A flat steel beam, 8 mm thick and 113 wide at its middle, carries the two side brushes of a sweeper. It bends too easily by itself. Please design a stiffener for its top face; one goes on each machine, 150 a year.

The datum is the beam's top face at mid-length, on the line through both brush pivots. The pivots are upright tubes of 38 mm at 400 to each side. Two guide rods of 25 mm stand 125 to each side and 50 behind the line, and the lifting pull acts at mid-length, 65 behind it. About 8.5 kg hangs from each pivot, and bumps treble it to 250 N. There is 100 mm of free height above the beam. The brushes need an even height, so the ends mustn't droop.

Droop matters more than strength here. With 250 N at 400 mm the bare plate would see only 83 MPa, but its end would sink about 5 mm. An upright rib fixes that with little weight: 6 mm thick and 40 high, it makes the middle section about thirty times as stiff, and the droop falls to about 0.2 mm.

The bending fades toward the ends, so the rib keeps its full height only over the middle 370 mm, then tapers to 20. It stands on the pivots' line, which keeps it clear of the guide rods and the lift. At 746 long it stops 8 mm short of each pivot tube, leaving room to weld the tube all round.

It is one flat laser-cut piece of S355, welded along the beam.

The part in CadQuery (millimetres):

```python
"""Beam rib."""

import math
import cadquery as cq

PLATE_T = 6
BRUSH_X = 400
RIB_H = 40
GUIDE_X = 125
SLEEVE_D = 38
CORNER_R = 5

half = BRUSH_X - SLEEVE_D / 2 - 8
top = GUIDE_X + 60

# tangent points of the rounded shoulder
slope = math.atan2(RIB_H / 2, half - top)
setback = CORNER_R * math.tan((math.pi / 2 - slope) / 2)
arc_low = RIB_H / 2 - setback
arc_x = half - setback * math.cos(slope)
arc_high = RIB_H / 2 + setback * math.sin(slope)

rib = (
    cq.Workplane("XZ", origin=(0, PLATE_T / 2, 0))
    .moveTo(-half, 0)
    .lineTo(half, 0)
    .lineTo(half, arc_low)
    .tangentArcPoint((arc_x, arc_high), relative=False)
    .lineTo(top, RIB_H)
    .lineTo(-top, RIB_H)
    .lineTo(-arc_x, arc_high)
    .tangentArcPoint((-half, arc_low), relative=False)
    .close()
    .extrude(PLATE_T)
)

result = rib
```
